Cooling air for a small pump motor comes from this part, at 2,800 rpm and up to 50 °C ambient. It draws air in along the axis from a grille and throws it outward; the surrounding cowl then turns the air back, past the fan's rim, to the motor's ribs.

Take the shaft's shoulder, 14.8 mm in diameter, as the datum. From there the shaft is 11.97 in diameter, knurled, with a flat 5 mm from its axis. A retaining clip sits 20.2 from the shoulder. The cowl's inside radius is about 68 round the fan, and the grille's inner face is 42.8 from the shoulder. The fan must not slip or rattle. Keep the mould to two halves.

Air has to pass the rim on its way back, so the disc is 112 in diameter and leaves a 12 mm ring inside the cowl. Nine straight radial blades stand on the grille side, 17 high, from radius 17 to 55. Disc and blades are both 2 mm thick, which lets the PA6-GF30 cool evenly, and 1° of taper frees the blades from a plain two-part mould.

The hub is 20 long and fills the space between shoulder and clip with 0.2 to spare. Its D-shaped bore is 11.90 across, 0.07 under the shaft, on a 6 mm land in the middle. From there it opens by 0.6° toward both ends, so a core can be drawn from each side. The flat carries the torque, the knurl bites into the plastic, and a 0.6 chamfer starts the press fit.

The model, in CadQuery:

```python
"""Fan."""

import math

import cadquery as cq

FAN_D = 112
FAN_HUB_L = 20
FAN_FLAT = 5
FAN_GRIP = 0.07
FAN_LAND = 6
SHAFT_D = 12
SHAFT_PLAY = 0.03

low, high = (FAN_HUB_L - FAN_LAND) / 2, (FAN_HUB_L + FAN_LAND) / 2  # drafted both ways from a straight land; the knurl's crests bite all along
flare = low * math.tan(math.radians(0.6))


def drafted(start, side):
    """The bore's lengthwise profile from start out to side, wider at both ends."""
    return cq.Workplane("YZ").polyline(
        [
            (start, 0),
            (side + flare, 0),
            (side, low),
            (side, high),
            (side + flare, FAN_HUB_L),
            (start, FAN_HUB_L),
        ]
    ).close()


bore = (
    drafted(0, (SHAFT_D - SHAFT_PLAY - FAN_GRIP) / 2)
    .revolve(360, (0, 0, 0), (0, 1, 0))
    .intersect(drafted(-SHAFT_D, FAN_FLAT).extrude(SHAFT_D, both=True))
)

hub = cq.Workplane("XY").workplane(offset=2).circle(9).extrude(FAN_HUB_L - 2, taper=1)
blades = (
    cq.Workplane("XY")
    .workplane(offset=2)
    .polarArray(FAN_D / 2 - 20, 0, 360, 9)
    .rect(38, 2)
    .extrude(FAN_HUB_L - 3, taper=1)
)

result = (
    cq.Workplane("XY")
    .circle(FAN_D / 2)
    .extrude(2)
    .union(hub)
    .union(blades)
    .cut(bore)
    .faces("<Z")
    .edges(cq.selectors.BoxSelector((-9, -9, -1), (9, 9, 1), boundingbox=True))
    .chamfer(0.6)
)
```
